A robot's leg hangs from its hip by this fork, which turns about a fore-and-aft roll axis and carries the leg's yaw drive below. With the origin on the roll axis, y forward and z up, a round drive of 116 mm over its cover and 80 mm long lies between the arms; a hub in front and a bearing ring behind each have a 53.9 mm plug, a 73 mm flange that seats at y = ±49 and six M5 on 63 mm, and the front one also has three 5 mm dowels there. The yaw output's face is at z = −76, with six M4 and two 4 mm dowels on 31 mm, and a thrust bearing of 85 × 110 mm lies level with it; a 6.5 mm cable runs from the front hub into that output's middle, and a cover's two M3 tabs rest at x = ±29, z = −67. It sees 313 N m about the roll axis and 598 N of weight, and 800 are made a year.

The fork turns a peak of 313 N m from the front hub into the floor, and the thrust bearing needs a flat, stiff face above it. I mill it from a block of 7075-T6.

The cheeks are 8 mm thick and 76 mm wide, with 82 mm between them, so the drive has at least 1 mm on each side. Only the front cheek has dowel holes, since the torque enters there. Its weakest section runs through the 54 mm bore and two screw holes. If all the torque passed it, the stress would be 313,000 × 38 / 108,000 = 110 MPa, which is low for this alloy.

The 9 mm floor spreads into a round foot of 110 mm, 6 mm thick, which covers the whole thrust bearing. The M4 heads sit in counterbores, 6 mm above the output. A 9 mm slot in the front cheek and a 16 mm hole in the floor lead the cable down. Radii of 8.5 mm join cheeks and floor.

The part in build123d (millimetres):

```python
"""Hip yoke."""

import math
from dataclasses import dataclass
from build123d import *

HIP_ROLL_Z = 848
HIP_YAW_Z = 772
PITCH = {2: 0.4, 2.5: 0.45, 3: 0.5, 4: 0.7, 5: 0.8, 6: 1.0}  # ISO metric coarse
CLEAR = {2.5: 2.9, 3: 3.4, 4: 4.5, 5: 5.5, 6: 6.6}  # ISO 273 medium
COUNTERBORE = {2.5: 5.2, 3: 6.5, 4: 7.8, 5: 10.5, 6: 11}
LEAD = 0.4  # lead-in on bores, spigots and shaft ends
SLIDE = 0.1
FLOAT = 0.2
DOWEL_FIT = 0.02  # a dowel is so tight in one piece and so loose in the other
SEAL_W = 4
ENCODER_T = 3.5
NIP = 0.1
SHIELD_T, PAD_T, BOARD_T, BOARD_ROOM = 1.5, 0.5, 1.6, 5.5
CAP_T = 1.5
HOLDER_LENGTH = 8
STAGE_EFFICIENCY = 0.97
GEAR_PLAY = 0.2
BOSS_H = 4
COLLAR_ANGLES = tuple(22.5 + 45 * k for k in range(8))
PHASE_ANGLE = 270
MOUNT_ANGLES = OUTPUT_ANGLES = (30, 90, 150, 210, 270, 330)


@dataclass(frozen=True)
class Stage:
    """One planetary stage with a fixed ring gear."""
    module: float
    sun: int
    ring: int
    planets: int
    face: float
    plate: float  # room for its carrier

    ratio = property(lambda g: 1 + g.ring / g.sun)
    sun_d = property(lambda g: g.module * g.sun)
    ring_d = property(lambda g: g.module * g.ring)
    width = property(lambda g: g.face + 2 * GEAR_PLAY)


@dataclass(frozen=True)
class Drive:
    name: str
    d: float  # housing
    proud: float  # output face ahead of the clamp ring
    motor: tuple  # stator outside, stack, length over windings, stator bore, rotor bore, bare rim
    torque: tuple  # motor: rated N m, peak N m, rpm
    stages: tuple  # from the motor to the output
    roller: tuple  # crossed roller bearing: bore, outside, width, rollers' circle
    seal: tuple  # bore, outside
    gear: tuple  # reducer: outside, length ahead of the windings
    bearings: tuple  # of the rotor: front, rear
    shank: float  # of the first sun gear
    tube: tuple  # cable tube: outside, bore
    output: tuple  # bolt circle, thread, thread depth
    dowels: tuple  # on the output's bolt circle: diameter, length, depth in the flange, angles
    carrier: tuple  # bolt circle, screw, length, depth of the head's seat, drive boss
    clamp: tuple  # clamp ring: bolt circle, screw, length, angles
    mount: float  # bolt circle of six M3 in the front face
    rear: tuple  # bolt circle, screw
    cap_d: float
    board: tuple  # diameter, bolt circle, middle hole
    encoders: tuple  # outside of the output's ring; inside and outside of the rotor's
    leads: tuple  # phase leads: radius, degrees apart, diameter
    socket: tuple  # with its plug: long, wide, high, radius of the plug's end, peak amps
    grams: tuple  # stack, windings, magnets, outer ring, inner ring, reducer case, carrier, sun

    body = property(lambda s: s.d - SLIDE)
    front = property(lambda s: -s.proud)
    roller_front = property(lambda s: s.front - SEAL_W)
    clamp_back = property(lambda s: s.roller_front - 1)
    face = property(lambda s: s.clamp_back - NIP)
    gear_front = property(lambda s: s.roller_front - s.roller[2])
    gear_back = property(lambda s: s.gear_front - s.gear[1])
    rib = property(lambda s: s.gear_back + 2.5)
    gear_end = property(lambda s: s.gear_front - sum(g.width + g.plate for g in s.stages))
    nose = property(lambda s: s.gear_end - 0.5 - BALL_BEARINGS[s.bearings[0]][2])
    tip = property(lambda s: s.gear_end - 0.3)
    hollow = property(lambda s: s.tube[0] + 1)
    overhang = property(lambda s: (s.motor[2] - s.motor[1]) / 2)
    stack_front = property(lambda s: s.gear_back - 1 - s.overhang)
    stack_back = property(lambda s: s.stack_front - s.motor[1])
    back = property(lambda s: s.stack_back - s.overhang - 2.5)
    cap_seat = property(lambda s: s.back - SHIELD_T)
    board_z = property(lambda s: s.cap_seat - 1.5 - PAD_T)
    encoder_z = property(lambda s: s.board_z + 1.5)
    bearing_z = property(lambda s: s.encoder_z + ENCODER_T + 1.5)
    recess = property(lambda s: s.encoders[2] + 1.4)  # in the end shield, round the encoders
    plug_z = property(lambda s: s.board_z - BOARD_T - s.socket[2] / 2)
    end = property(lambda s: s.board_z - BOARD_T - BOARD_ROOM - CAP_T)
    bearing = property(lambda s: s.bearings[1])
    shaft = property(lambda s: BALL_BEARINGS[s.bearing][0])
    nose_d = property(lambda s: BALL_BEARINGS[s.bearings[0]][0])
    tube_end = property(lambda s: s.board_z - BOARD_T + FLOAT)
    carrier_thread = property(lambda s: BOSS_H + s.stages[-1].plate)
    phase_angles = property(lambda s: [PHASE_ANGLE + k * s.leads[1] for k in (1, 0, -1)])
    socket_r = property(lambda s: s.socket[3] - s.socket[0] / 2)
    holder_r = property(lambda s: s.socket[3] - HOLDER_LENGTH / 2)
    ratio = property(lambda s: math.prod(g.ratio for g in s.stages))
    gain = property(lambda s: s.ratio * STAGE_EFFICIENCY ** len(s.stages))
    rated = property(lambda s: int(s.torque[0] * s.gain))
    peak = property(lambda s: int(s.torque[1] * s.gain))
    speed = property(lambda s: int(6 * s.torque[2] / s.ratio))


LARGE = Drive("Large", d=100, proud=1, motor=(85, 20, 31, 63, 51, 2.2), torque=(2.1, 5.9, 3450),
              stages=(Stage(0.5, 30, 90, 4, 3, 1.5), Stage(0.5, 30, 90, 5, 7, 3), Stage(0.8, 33, 87, 5, 9.5, 2)),
              roller=(50, 80, 13, 64.3), seal=(60, 68), gear=(80, 13), bearings=(6704, 6802), shank=14, tube=(9.5, 8.5), output=(39, 6, 11.5), dowels=(6, 16, 8, (60, 180, 300)),
              carrier=(39, 4, 12, 7, 8), clamp=(90, 4, 10, COLLAR_ANGLES), mount=0, rear=(92.5, 3), cap_d=82, board=(76, 62, 11), encoders=(21, 31, 36),
              leads=(35, 27, 2.4), socket=(20, 22, 5.4, 32, 60), grams=(253, 158, 170, 157, 113, 192, 204, 133))
MEDIUM = Drive("Medium", d=80, proud=6, motor=(70, 10, 20, 51, 40, 2), torque=(0.75, 2.1, 4500),
               stages=(Stage(0.4, 42, 90, 4, 2, 1.2), Stage(0.5, 36, 100, 4, 2.6, 1.2), Stage(0.6, 30, 98, 4, 5, 1.7)),
               roller=(40, 65, 10, 52), seal=(50, 58), gear=(65, 10), bearings=(6704, 6803), shank=16, tube=(13, 12), output=(31, 4, 9.2), dowels=(4, 12, 7, (60, 300)),
               carrier=(31, 4, 12, 9, 7), clamp=(73, 2.5, 8, range(0, 360, 60)), mount=73, rear=(75, 2.5), cap_d=68, board=(63, 52, 14.5), encoders=(24, 31, 36),
               leads=(29, 21, 1.8), socket=(18, 14, 5.4, 30, 40), grams=(89, 103, 72, 93, 67, 86, 72, 44))
CHEEK_IN = 41
CHEEK_SEAT = 49
CHEEK_BORE = 54
HUB_T = 3
HUB_PCD = 63
HUB_DOWEL = (5, 10)
YOKE_HALF = 37
YOKE_BASE_T = 9
YOKE_TAB = 29
THRUST, YOKE_DISC_T = (85, 110, 6), 6  # AXK 85110 between two AS washers, and the yoke's round foot on it
BALL_BEARINGS = {6702: (15, 21, 4, 16.8), 6704: (20, 27, 4, 22.4), 6801: (12, 21, 5, 14.9), 6802: (15, 24, 5, 17.9), 6803: (17, 26, 5, 19.9), 6804: (20, 32, 7, 23.8),
                 6905: (25, 42, 9, 30.3)}  # bore, outside, width, inner ring's shoulder
UP, DOWN = (Align.CENTER, Align.CENTER, Align.MIN), (Align.CENTER, Align.CENTER, Align.MAX)
ADD = Mode.ADD
CUT = Mode.SUBTRACT
Y = Vector(0, 1, 0)
Z = Vector(0, 0, 1)
HERE, OVER, ABOUT = Location(), Rot(180, 0, 0), Rot(0, 0, 180)
BOTH = (1, -1)


def facing(point, normal, across=None):
    """A frame at the point, with its z along the normal."""
    return Location(Plane(point, x_dir=across, z_dir=normal))


def polar(radius, angle):
    return radius * math.cos(math.radians(angle)), radius * math.sin(math.radians(angle))


def circle_of(pcd, angles, z=0, at=HERE, flip=False):
    """Frames on a bolt circle; flip turns their z over."""
    return [at * Pos(*polar(pcd / 2, a), z) * (OVER if flip else HERE) for a in angles]


def within(frame, spots):
    return [frame * spot for spot in spots]


def lifted(spots, by):
    return [spot * Pos(0, 0, by) for spot in spots]


def outline(points):
    """A face through points (u, v) or (u, v, corner radius)."""
    with BuildSketch() as sketch:
        Polygon(*[p[:2] for p in points], align=None)
        for u, v, radius in (p for p in points if len(p) > 2 and p[2]):
            fillet(sketch.vertices().sort_by_distance((u, v, 0))[0], radius)
    return sketch.sketch.face()


def rectangle(u, v, radius=0):
    return outline([(u[0], v[0], radius), (u[1], v[0], radius), (u[1], v[1], radius), (u[0], v[1], radius)])


def lobe(radius, points):
    """A circle about the origin, drawn out by its tangents to the points, which run anticlockwise."""
    first, last = (math.degrees(math.atan2(p[1], p[0]) + way * math.acos(radius / math.hypot(*p))) for p, way in ((points[0], -1), (points[-1], 1)))
    with BuildSketch() as sketch:
        with BuildLine():
            Polyline(polar(radius, first), *points, polar(radius, last))
            CenterArc((0, 0), radius, last, (first - last) % 360)
        make_face()
    return sketch.sketch.face()


def prism(shape, plane, low, high, mode=ADD):
    face = outline(shape) if isinstance(shape, (tuple, list)) else shape
    extrude(plane.offset(min(low, high)) * face, abs(high - low), dir=plane.z_dir, mode=mode)


def along_x(shape, low, high, mode=ADD):
    """Extrudes an outline in (y, z)."""
    prism(shape, Plane.YZ, low, high, mode)


def along_y(shape, low, high, mode=ADD):
    """Extrudes an outline in (x, z)."""
    prism(shape, Plane.XZ, -low, -high, mode)


def along_z(shape, low, high, mode=ADD):
    prism(shape, Plane.XY, low, high, mode)


def turned(profile, at=HERE, mode=ADD):
    """Revolves a half section of points (diameter, z) about the frame's z."""
    revolve(at * (Plane.XZ * outline([(p[0] / 2, *p[1:]) for p in profile])), Axis(at), mode=mode)


def disc(d, low, high, at=HERE, mode=ADD):
    with Locations(at * Pos(0, 0, min(low, high))):
        Cylinder(d / 2, abs(high - low), align=UP, mode=mode)


def posts(spots, d, depth, mode=ADD):
    """Cylinders from each frame down its z."""
    with Locations(*spots):
        Cylinder(d / 2, depth, align=DOWN, mode=mode)


def drill(spots, d, depth):
    posts(spots, d, depth, CUT)


def tap(spots, size, depth):
    """Blind tapped holes; the core drill runs two pitches deeper."""
    drill(lifted(spots, 0.5), size, depth + 0.5)
    drill(spots, round((size - PITCH[size]) * 20) / 20, depth + 2 * PITCH[size])


def pass_screws(spots, size, grip, sunk=0):
    """Clearance holes under screw heads that lie at the frames, counterbored if sunk."""
    drill(lifted(spots, 0.01), CLEAR[size], grip + 0.02)
    if sunk:
        drill(lifted(spots, sunk), COUNTERBORE[size], sunk)


def pass_dowels(spots, d, depth):
    """Reamed holes that slide over their dowels."""
    drill(lifted(spots, 0.01), d + DOWEL_FIT, depth + 0.02)


def bore(d, depth, at):
    """A seat with a lead-in, from the frame down its z."""
    turned([(0, 0), (d + 2 * LEAD, 0), (d, -LEAD), (d, -depth), (0, -depth)], at, CUT)


def output_screws(s, at, grip):
    return circle_of(s.output[0], OUTPUT_ANGLES, grip, at)


def output_dowels(s, at, z=0):
    return circle_of(s.output[0], s.dowels[3], z, at)


def seat_output(s, at, grip, thick=None):
    """The holes for the screws and dowels of a link that lies on a drive's output; a link thicker than the grip is counterbored."""
    thick = thick or grip
    pass_screws(output_screws(s, at, grip), s.output[1], grip, sunk=thick - grip)
    pass_dowels(output_dowels(s, at, thick), s.dowels[0], thick)


HUB_SCREWS = circle_of(HUB_PCD, MOUNT_ANGLES, CHEEK_SEAT + HUB_T)
HUB_DOWELS = circle_of(HUB_PCD, LARGE.dowels[3], CHEEK_SEAT)


def seat_hub(frame, dowels=True):
    """A cheek's bore and threads, and the holes that grip the hub's dowels."""
    bore(CHEEK_BORE, 9, frame * Pos(0, 0, CHEEK_SEAT))
    drill(lifted(within(frame, HUB_SCREWS), -HUB_T), 5, CHEEK_SEAT - CHEEK_IN)
    if dowels:
        drill(within(frame, HUB_DOWELS), HUB_DOWEL[0] - DOWEL_FIT, CHEEK_SEAT - CHEEK_IN)


YOKE_FLOOR = HIP_YAW_Z - HIP_ROLL_Z
YOKE_HUB = facing((0, 0, 0), Y, -Z)
YAW_OUTPUT = facing((0, 0, YOKE_FLOOR), Z, Y)
YOKE_TABS = [Pos(i * YOKE_TAB, 0, YOKE_FLOOR + YOKE_BASE_T + 3) for i in BOTH]

floor = YOKE_FLOOR + YOKE_BASE_T
with BuildSketch() as foot:
    Circle(THRUST[1] / 2)
    Rectangle(2 * YOKE_HALF + 2, 2 * CHEEK_SEAT)
    fillet([v for v in foot.vertices() if abs(math.hypot(v.X, v.Y) - THRUST[1] / 2) < 0.01 and abs(v.Y) > 1], 10.5)
with BuildPart() as yoke:
    along_y(lobe(YOKE_HALF + 1, [(-YOKE_HALF - 1, YOKE_FLOOR), (YOKE_HALF + 1, YOKE_FLOOR)]), -CHEEK_SEAT, CHEEK_SEAT)
    along_x(rectangle((-CHEEK_IN, CHEEK_IN), (floor, 60), 8.5), -50, 50, CUT)
    along_z(foot.sketch.face(), YOKE_FLOOR, YOKE_FLOOR + YOKE_DISC_T)
    seat_hub(YOKE_HUB)
    seat_hub(ABOUT * YOKE_HUB, dowels=False)
    along_y(rectangle((-4.5, 4.5), (floor, -20), 4.4), 30, CHEEK_SEAT, CUT)  # cable way
    seat_output(MEDIUM, YAW_OUTPUT, YOKE_BASE_T - 3, YOKE_BASE_T)
    disc(16, 0, YOKE_BASE_T, YAW_OUTPUT, CUT)
    tap(lifted(YOKE_TABS, -3), 3, 6.5)

result = yoke.part
```
